This is the hinged edge of a bar flap that folds down to make a pouring surface. The flap is 672 x 380 mm and 22 thick, framed by four members with this one along its full width.

Take z from the flap's hinged edge, y from its show face and x from its centre. A 4 mm panel, with its edge at z = 38.4, forms the front. A 4 mm glass pane, edge at z = 39.5, lies on it over a 0.5 mm bed, and a bead 9.5 mm thick holds both from the inside. When the flap is open, the show face is underneath.

Three hinges sit at x = -250, 0 and 250, with pins at y = -3. Leaves are 50 long, 20 wide from the pin and 2.5 thick, with screws 13 mm from the pin and 34 apart.

Each hinge takes 150 N along z and 41 N along y, and its friction brake resists the flap's opening with 1.5 N m. The pane may carry 100 N. Build rate is 200 a year.

With the flap open, panel and glass press down on the frame, so the support belongs on the show side. I give the rail a lip there, 4 mm thick and 8 wide, beyond a 38 x 22 mm body. If this rail takes 50 N over 100 mm, the lip sees 50 x 8 / (100 x 4² / 6) = 1.5 MPa. The space above the lip takes panel, glass, bed and bead, which add up to the remaining 18 mm.

Mahogany, with the grain along the rail, holds screws well and is easily moulded. The hinge recesses are 2.5 mm deep and stop at y = 17.2, leaving 4.8 mm of wood behind. Pilot holes 17 mm deep, at y = 10, sit near the middle of the thickness.

The ends are mitred at 45 degrees, so no end grain shows at the flap's corners. A glued mitre alone is weak, so each has two holes for 6 x 24 dowels, 16 and 28 mm in from the corner.

The part in CadQuery (millimetres):

```python
"""Flap hinge rail."""

import cadquery as cq

PANEL = 22
BAR_W = 676
PLAY = 0.2
GAP = 2
PILOT = 2.1
PILOT_DEPTH = 17
HINGE_L, LEAF_W, LEAF_R, LEAF_MARGIN, HINGE_SCREWS = 50, 20, 3, 7, 34  # 50 mm one-way torque hinge
FLAP_LEAF_T = 2.5
FLAP_PIN_Y = -3
FLAP_HINGE_X = (-250, 0, 250)
FLAP_W = BAR_W - 2 * GAP
FRAME_W = 38
LIP_W = 8
LIP_T = 4
MITRE_DOWEL, MITRE_DOWEL_L, MITRE_DOWEL_AT = 6, 24, (16, 28)
HANDS = (-1, 1)


def pair(pitch):
    return -pitch / 2, pitch / 2


def drilled(d, depth):
    """A blind hole that ends in a twist drill's point."""
    return (
        cq.Workplane("XZ")
        .polyline([(0, 0), (0, -depth - 0.3 * d), (d / 2, -depth), (d / 2, 0)])
        .close()
        .revolve(360, (0, 0, 0), (0, 1, 0))
    )


FRAME_SECTION = [(0, 0), (PANEL, 0), (PANEL, FRAME_W), (LIP_T, FRAME_W), (LIP_T, FRAME_W + LIP_W), (0, FRAME_W + LIP_W)]


def mitred(section, length):
    height = max(z for _, z in section)
    outline = [(-length / 2, 0), (length / 2, 0), (length / 2 - height, height), (height - length / 2, height)]
    strip = cq.Workplane("YZ").polyline(section).close().extrude(length / 2, both=True)
    return strip.intersect(cq.Workplane("XZ").polyline(outline).close().extrude(-PANEL))


member = mitred(FRAME_SECTION, FLAP_W)

dowel_hole = drilled(MITRE_DOWEL, MITRE_DOWEL_L / 2 + 0.5).val()
for end in HANDS:
    for s in MITRE_DOWEL_AT:
        place = cq.Plane(origin=(end * (FLAP_W / 2 - s), PANEL / 2, s), xDir=(0, 1, 0), normal=(end, 0, 1))
        member = member.cut(cq.Workplane(obj=dowel_hole.moved(place.location)))

leaf_seats = (
    cq.Workplane("XY", origin=(0, FLAP_PIN_Y, 0))
    .pushPoints([(x, 0) for x in FLAP_HINGE_X])
    .rect(HINGE_L + 2 * PLAY, 2 * (LEAF_W + PLAY))
    .extrude(FLAP_LEAF_T)
    .edges("|Z")
    .fillet(LEAF_R)
)
leaf_screws = (
    cq.Workplane("XY", origin=(0, FLAP_PIN_Y, 0))
    .pushPoints([(x + dx, LEAF_W - LEAF_MARGIN) for x in FLAP_HINGE_X for dx in pair(HINGE_SCREWS)])
    .circle(PILOT / 2)
    .extrude(PILOT_DEPTH)
)

result = member.cut(leaf_seats).cut(leaf_screws)
```
